This knee brace stiffens the front left corner of a wheeled wooden field gantry against sideways racking; one is needed a year. Take as datum the middle of the front beam's lower front edge. The beam is 38 mm square with an upright front face, and the leg, 38 mm wide and centred 552 mm to the left, has a front face that starts at that edge and slopes forward at 35.5° from upright. The brace lies on this sloping face, meeting the leg 546 mm left and 435 mm down the slope, and the beam's face about 175 mm left. The beam's pilot hole for the top screw is 189 mm left and 10 mm up. A 100 N push on the gantry puts up to about 200 N along it, either way, outdoors in dry weather.

A 200 N strut is a light job, so I use the frame's own planed pine, 38 x 38 mm with eased edges, sawn to 600 mm. From the two meeting points it runs at 50° to the beam within the sloping plane.

Lying on the leg's slope, its top end would run into the beam, whose face is upright. I cut that end back to an upright seat, so that it lies flat on the beam. The screw there clamps wood to wood and takes the sideways force in shear.

One 4 mm screw holds each end. The foot screw goes square through the brace, 22 mm from its end, into the leg. The top screw is level, through the seat. It would meet the sloping front at an angle, so a 10 mm spot face gives its head a square bed. About 35 mm of wood remains under the head, and a 60 mm screw reaches some 25 mm into the beam.

The model, in CadQuery:

```python
"""Front left brace.

The solid's origin is the middle of its top end before the seat is cut; x runs to the foot and z out from the leg.
Places on the gantry are from the ground under its middle: the brief's datum is at (0, -57, 877), with -X to the left as seen from the front and Z up.
"""

import cadquery as cq
from math import cos, radians, sin

LEFT = -1
FRONT = -1
TIMBER, EASED = 38, 3
HALF = TIMBER / 2
BEAM_Z = 877
BEAM_FACE = TIMBER + HALF
LEG_ANGLE = 35.5
BRACE_LENGTH = 600
BRACE_LAP, BRACE_TAIL, BRACE_FOOT_X = 8, 22, 546
BRACE_ANGLE = 50
BRACE_SCREW_UP, SPOT_D, SPOT_DEPTH = 10, 10, 4
SCREW_D = 4
CLEARANCE = 4.5


def frame(origin, x_dir, z_dir):
    return cq.Location(cq.Plane(origin, x_dir, z_dir))


def brace_place(end, side):
    """A brace lies on the sloping face of its legs; x runs from its top end to its foot."""
    slope = cq.Location((0, end * BEAM_FACE, BEAM_Z), (1, 0, 0), end * LEG_ANGLE)
    angle = radians(BRACE_ANGLE)
    return slope * frame((side * top_x, end * HALF, BRACE_LAP), (side * cos(angle), 0, -sin(angle)), (0, end, 0))


def brace_top_screw(end, side):
    """Level, through the middle of the seat, its head in a spot face."""
    lean, angle = radians(LEG_ANGLE), radians(BRACE_ANGLE)
    grip = (TIMBER - BRACE_SCREW_UP * sin(lean)) / cos(lean) - SPOT_DEPTH
    x = side * (top_x + HALF * sin(angle))
    return frame((x, end * (BEAM_FACE + grip), BEAM_Z + BRACE_SCREW_UP), (1, 0, 0), (0, end, 0))


end = FRONT
side = LEFT

top_x = BRACE_FOOT_X - (BRACE_LENGTH - BRACE_TAIL) * cos(radians(BRACE_ANGLE))
to_brace = brace_place(end, side).inverse
BRACE_SEAT = cq.Plane(to_brace * frame((side * top_x, end * BEAM_FACE, BEAM_Z), (1, 0, 0), (0, -end, 0)))
SEAT_SCREW = cq.Plane(to_brace * brace_top_screw(end, side))

beam_side = cq.Workplane(BRACE_SEAT).rect(8 * TIMBER, 8 * TIMBER).extrude(2 * TIMBER)
spot_face = cq.Workplane(SEAT_SCREW).circle(SPOT_D / 2).extrude(TIMBER)

result = (
    cq.Workplane("XY")
    .box(BRACE_LENGTH, TIMBER, TIMBER, centered=(False, True, True))
    .edges("|X")
    .fillet(EASED)
    .cut(beam_side)  # seat against the beam
    .cut(spot_face)
    .copyWorkplane(cq.Workplane("XY", origin=(BRACE_LENGTH - BRACE_TAIL, 0, HALF)))
    .cskHole(CLEARANCE, 2 * SCREW_D, 90)
    .copyWorkplane(cq.Workplane(SEAT_SCREW))
    .cskHole(CLEARANCE, 2 * SCREW_D, 90)
)
```
